Oil and small parts fall from a transaxle that students dismantle on a stand, and this part catches them. It must hold at least 8 litres and come out by hand while the transaxle stays in place. The base around it leaves an opening of 715 x 570 mm between 60 mm deep members; the two long ones are 40 mm wide. Two ledges cross the opening, 440 mm apart, with their faces 24.8 mm below the members' tops. Above those tops there is 250 mm of free height. Two bow handles with M4 threads at 128 mm centres go on the long sides. Expect oil, solvent and dropped gears; 200 are needed a year.

At this number a pressed tray would never repay its die, so I fold it from 1.2 mm DC01 sheet: laser blank, press brake, welded corners, powder coat. The corners are welded oil-tight after folding.

The pan is 708 x 544 mm, leaving 3.5 mm at each end and 13 mm at each side to lift it out without jamming. It is 30 mm deep and holds about 11 litres to the brim. Standing on the ledges, its rims sit 4 mm above the side members, so the ledges carry the weight.

Only the long sides have an outward rim, 32 mm wide. It stiffens those edges and gives the handles a flat seat outside the oil. Their 4.5 mm holes are 128 mm apart and 280 mm from the middle, so the screw heads hang in the side gap and no hole pierces the pan. Rim corners are rounded to 4 mm for the hands.

CAD program (FreeCAD, mm):

```python
"""Tray."""

import FreeCAD as App
import Part
from FreeCAD import Vector

SHEET, BEND_R, CORNER_GAP = 1.2, 1.2, 0.2
SMALL_HOLE = 4.5
TRAY_L, TRAY_W, TRAY_H, TRAY_RIM, TRAY_CORNER = 708, 544, 30, 32, 4
HANDLE_Y = 280
HANDLE_SCREWS = 128


def profile(start, steps):
    """A face bounded by lines and quarter bends, each step an end point and the centre of its bend, if any"""
    edges = []
    for end, centre in steps:
        if centre is None:
            edges.append(Part.LineSegment(start, end).toShape())
        else:
            radius = start.distanceToPoint(centre)
            outward = (start + end) * 0.5 - centre
            outward.normalize()
            edges.append(Part.Arc(start, centre + outward * radius, end).toShape())
        start = end
    return Part.Face(Part.Wire(edges))


def pan(length, width, depth, rim):
    """A folded pan, with a rim on its long sides. Its corners and their reliefs are then welded oil-tight, and are drawn as folded"""
    bend = BEND_R + SHEET
    x, y = length / 2, width / 2

    low = Vector(-x, y - bend, bend)
    high = Vector(-x, y + BEND_R, depth - bend)
    side = profile(
        Vector(-x, 0, 0),
        [
            (Vector(-x, y - bend, 0), None),
            (Vector(-x, y, bend), low),
            (Vector(-x, y, depth - bend), None),
            (Vector(-x, y + BEND_R, depth - SHEET), high),
            (Vector(-x, y + rim, depth - SHEET), None),
            (Vector(-x, y + rim, depth), None),
            (Vector(-x, y + BEND_R, depth), None),
            (Vector(-x, y - SHEET, depth - bend), high),
            (Vector(-x, y - SHEET, bend), None),
            (Vector(-x, y - bend, SHEET), low),
            (Vector(-x, 0, SHEET), None),
            (Vector(-x, 0, 0), None),
        ],
    ).extrude(Vector(length, 0, 0))
    corners = [
        e
        for e in side.Edges
        if e.BoundBox.YMin > y + rim - 0.01 and e.BoundBox.XLength < 0.01
    ]
    side = side.makeFillet(TRAY_CORNER, corners)
    folded = side.fuse(side.mirror(Vector(0, 0, 0), Vector(0, 1, 0))).removeSplitter()
    for end_x in (-x, x):
        folded = folded.cut(
            Part.makeBox(2 * bend, 2 * width, 2 * bend, Vector(end_x - bend, -width, -bend))
        )

    end_y = y - bend
    centre = Vector(x - bend, -end_y, bend)
    end = profile(
        Vector(x - 2 * bend, -end_y, 0),
        [
            (Vector(x - bend, -end_y, 0), None),
            (Vector(x, -end_y, bend), centre),
            (Vector(x, -end_y, depth), None),
            (Vector(x - SHEET, -end_y, depth), None),
            (Vector(x - SHEET, -end_y, bend), None),
            (Vector(x - bend, -end_y, SHEET), centre),
            (Vector(x - 2 * bend, -end_y, SHEET), None),
            (Vector(x - 2 * bend, -end_y, 0), None),
        ],
    ).extrude(Vector(0, 2 * end_y, 0))
    wall_y = y - SHEET - CORNER_GAP
    end = end.fuse(
        Part.makeBox(SHEET, 2 * wall_y, depth - bend, Vector(x - SHEET, -wall_y, bend))
    ).removeSplitter()
    return folded.fuse(end).fuse(end.mirror(Vector(0, 0, 0), Vector(1, 0, 0)))


tray = pan(TRAY_L, TRAY_W, TRAY_H, TRAY_RIM)
for hole_x in (-HANDLE_SCREWS / 2, HANDLE_SCREWS / 2):
    for hole_y in (-HANDLE_Y, HANDLE_Y):
        tray = tray.cut(
            Part.makeCylinder(SMALL_HOLE / 2, 2 * TRAY_H, Vector(hole_x, hole_y, 0))
        )

result = tray.removeSplitter()
Part.show(result)
```
